Needed: the rotor of a vane motor that drives a cutting disc directly. x = 0 is the front end of its body, and x runs back.

- Cylinder: 24 mm bore, its centre 1.44 mm off the rotor's axis. The end plates are 36 mm apart, with 0.05 mm of gap wanted at each end.
- Four loose vanes, 1.5 mm thick and 35.8 mm long, 6.9 mm high in the middle, with an inner edge curved to 50 mm radius.
- Front bearing: 10 mm bore, x = -11.05 to -3.05. A spacer 12.4 mm across fills the gap to the body.
- Rear bearing: 6 mm bore, x = 38.75 to 43.75.
- The spindle screws on in front against the bearing: a 10 mm register to x = -18.05, then a 3/8-24 UNF thread to x = -33.05.
- Loads: 0.7 N m, and 40 N across the axis at x = -63.
- Up to 25,000 rpm. 20,000 a year.

The cylinder comes within 12 - 1.44 = 10.56 mm of the axis, so a 21 mm body leaves a sealing gap of 0.06 mm. At 35.9 mm long it has its 0.05 mm at each end.

The slots are 1.6 mm wide, cut by one plunge of a 100 mm saw, which matches the vanes' curved edge. At mid-length they reach to 3.35 mm from the axis. At the ends they stop at 6.7 mm, so they miss the journals and leave the spacer a whole face to bear on. The slotted core, counted as a bare 6.7 mm bar, sees about 37 MPa from the 40 N.

In front of the bearing a ground 9.99 mm pilot centres the spindle, with the thread ahead of it and an 8.1 mm neck between. The material is 16MnCr5, turned and case hardened for the vanes' rubbing. The thread is left tough. Pilot, journals, faces and rim are ground.

The model, in OpenSCAD:

```openscad
// Rotor.

$fn = 96;

ROTOR_THREAD = 9.525;
REGISTER_D = 10;
CYLINDER_L = 36;
END_GAP = 0.05;
ROTOR_D = 21;
ROTOR_L = CYLINDER_L - 2 * END_GAP;
ROTOR_NOSE = -31;
ROTOR_NECK = [-19, -17, 8.1];
ROTOR_TAIL = 43.8;
PILOT_D = REGISTER_D - 0.01;
PILOT_END = -10.8;
FRONT_JOURNAL = 10.005;
REAR_JOURNAL = 6.005;
VANES = 4;
SLOT_W = 1.6;
SLOT_ROOT = 3.35;
SAW_D = 100;

ROTOR = [
    [ROTOR_NOSE, ROTOR_NECK[2]],
    [ROTOR_NOSE + 0.7, ROTOR_THREAD],
    [ROTOR_NECK[0], ROTOR_THREAD],
    [ROTOR_NECK[0], ROTOR_NECK[2]],
    [ROTOR_NECK[1], ROTOR_NECK[2]],
    [ROTOR_NECK[1], PILOT_D],
    [PILOT_END, PILOT_D],
    [PILOT_END + 0.2, FRONT_JOURNAL],
    [0, FRONT_JOURNAL],
    [0, ROTOR_D],
    [ROTOR_L, ROTOR_D],
    [ROTOR_L, REAR_JOURNAL],
    [ROTOR_TAIL - 0.5, REAR_JOURNAL],
    [ROTOR_TAIL, 5.4]
];

// A solid of revolution about X.
module turned(outline) {
    points = concat(
        [[0, outline[0][0]]],
        [for (p = outline) [p[1] / 2, p[0]]],
        [[0, outline[len(outline) - 1][0]]]
    );
    rotate([0, 90, 0])
        rotate_extrude()
            polygon(points);
}

module saw() {
    translate([ROTOR_L / 2, SLOT_ROOT + SAW_D / 2, 0])
        cylinder(d = SAW_D, h = SLOT_W, center = true, $fn = 360);
}

module rotor() {
    difference() {
        turned(ROTOR);
        for (k = [0 : VANES - 1])
            rotate([360 / VANES * k, 0, 0])
                saw();
    }
}

rotor();
```
